A robot car's gearmotors stand on its floor, a 3 mm acrylic plate that may measure 2.7 to 3.3 mm, and a pair of these parts ties each one down, one on either flank. The part passes through an opening 12.2 mm long in the plate. Measured from the plate's top, two M3 screws run through the gearmotor at 2.45 and 19.95 mm; fittings of the plate above begin at 27 mm. The wheel pushes the gearmotor up with 2.4 N, 20.5 mm ahead of the screws, and the plate hangs from it. The plate's underside is 18.3 mm above the ground, of which 10 mm must stay free. The yearly need is 80,000.

The part has to hold the plate up against the gearmotor, so it is a flat T standing on its head. The shank is 12 mm wide and rises 25 mm above the plate; the head below is 16 mm wide, so it bears on 1.9 mm of plate at each end. It is 4 mm high, which leaves 14.3 mm to the ground.

It is laser-cut from the same 3 mm acrylic as the plate. A few newtons ask no more of it, and small pieces use up the sheet between larger ones.

Plate thickness varies by 0.3 mm either way. The screw holes are therefore 3.4 mm wide but 4.0 mm tall: the builder pushes the head up against the plate, then tightens, and no gap is left. About 3 mm of material stays above the upper hole. The outer corners are rounded to 1.5 mm.

The part in FreeCAD (millimetres):

```python
"""Motor tab. y = 0 is the deck's top. The head is pushed up against the deck before the screws are tightened."""

import FreeCAD as App
import Part
from FreeCAD import Vector

SIDES = (1, -1)
M3_CLEAR = 3.4
BOX_W = 22.4
MOUNT_PITCH = 17.5
DECK_T = 3
TAB_W = 12
TAB_H = 25
TAB_HEAD_W = 16
TAB_HEAD_H = 4
TAB_ROUND = 1.5
SHEET_BAND = 0.3  # the acrylic's thickness strays so far either way; the deck's slots and the tabs' long holes take it up


def long_hole(y):
    r = M3_CLEAR / 2
    low, high = y - SHEET_BAND, y + SHEET_BAND
    wire = Part.Wire([
        Part.LineSegment(Vector(r, low, 0), Vector(r, high, 0)).toShape(),
        Part.Arc(Vector(r, high, 0), Vector(0, high + r, 0), Vector(-r, high, 0)).toShape(),
        Part.LineSegment(Vector(-r, high, 0), Vector(-r, low, 0)).toShape(),
        Part.Arc(Vector(-r, low, 0), Vector(0, low - r, 0), Vector(r, low, 0)).toShape(),
    ])
    return Part.Face(wire).extrude(Vector(0, 0, DECK_T))


stem = Part.makeBox(TAB_W, TAB_H + DECK_T, DECK_T, Vector(-TAB_W / 2, -DECK_T, 0))
head = Part.makeBox(TAB_HEAD_W, TAB_HEAD_H, DECK_T, Vector(-TAB_HEAD_W / 2, -DECK_T - TAB_HEAD_H, 0))
tab = stem.fuse(head).removeSplitter()

# the upright edges at both ends
ends = (-DECK_T - TAB_HEAD_H, TAB_H)
corners = [
    e for e in tab.Edges
    if e.BoundBox.ZLength > DECK_T / 2
    and any(abs(e.CenterOfMass.y - y) < 0.01 for y in ends)
]
tab = tab.makeFillet(TAB_ROUND, corners)

for s in SIDES:
    tab = tab.cut(long_hole(BOX_W / 2 + s * MOUNT_PITCH / 2))

result = tab
Part.show(result)
```
